Two 80 mm fans draw warm air out of the robot's lamp enclosure at the rear. Fresh air comes in through an opening in the left side, which is also how a dealer reaches the plugs behind it. Design its lid.

From the opening's middle: it is 296 mm long and 86 mm high, in a flat 2 mm aluminium wall. M4 threads sit at ±158 mm along and ±36 mm up.

There is 230 V inside, so the lid must meet IP20 and be earthed through its fixings. It is wiped with disinfectant daily. One per robot, 100 a year.

A flat lid is enough, laser-cut from 2 mm aluminium sheet and powder coated white. At 336 x 106 mm it laps the opening by 20 mm at the ends, where the screws are, and by 10 mm above and below.

Air enters through 16 upright slots of 56 x 4 mm, 10 mm apart. A finger can't pass 4 mm, and the 6 mm bars between them stay stiff. Together they open about 35 cm², roughly half of what the two fans sweep, so the temperature inside has to be measured.

Four 4.5 mm holes take the screws. Their seats are masked during coating and stay bare, because powder would insulate the lid from the earthed wall.

The model, in CadQuery:

```python
"""Inlet hatch."""

import cadquery as cq


def both_sides(points):
    return [(side * x, y) for side in SIDES for x, y in points]


def four(x, y):
    return both_sides([(x, -y), (x, y)])


SIDES = (1, -1)
CLEAR = {3: 3.4, 4: 4.5, 5: 5.5, 6: 6.6, 8: 9, 10: 11}  # clearance holes
SHEET = 2  # thickness of the lid
HATCH = (336, 106)
HATCH_SCREWS = four(158, 36)
INLET_SLOTS = 16
INLET_SLOT = (56, 4)


hatch = (
    cq.Workplane("XY")
    .box(*HATCH, SHEET, centered=(True, True, False))
    .edges("|Z")
    .fillet(6)
    .faces(">Z")
    .workplane()
    .rarray(10, 1, INLET_SLOTS, 1)
    .slot2D(*INLET_SLOT, angle=90)
    .cutThruAll()
    .faces(">Z")
    .workplane()
    .pushPoints(HATCH_SCREWS)
    .hole(CLEAR[4])
)

result = hatch
```
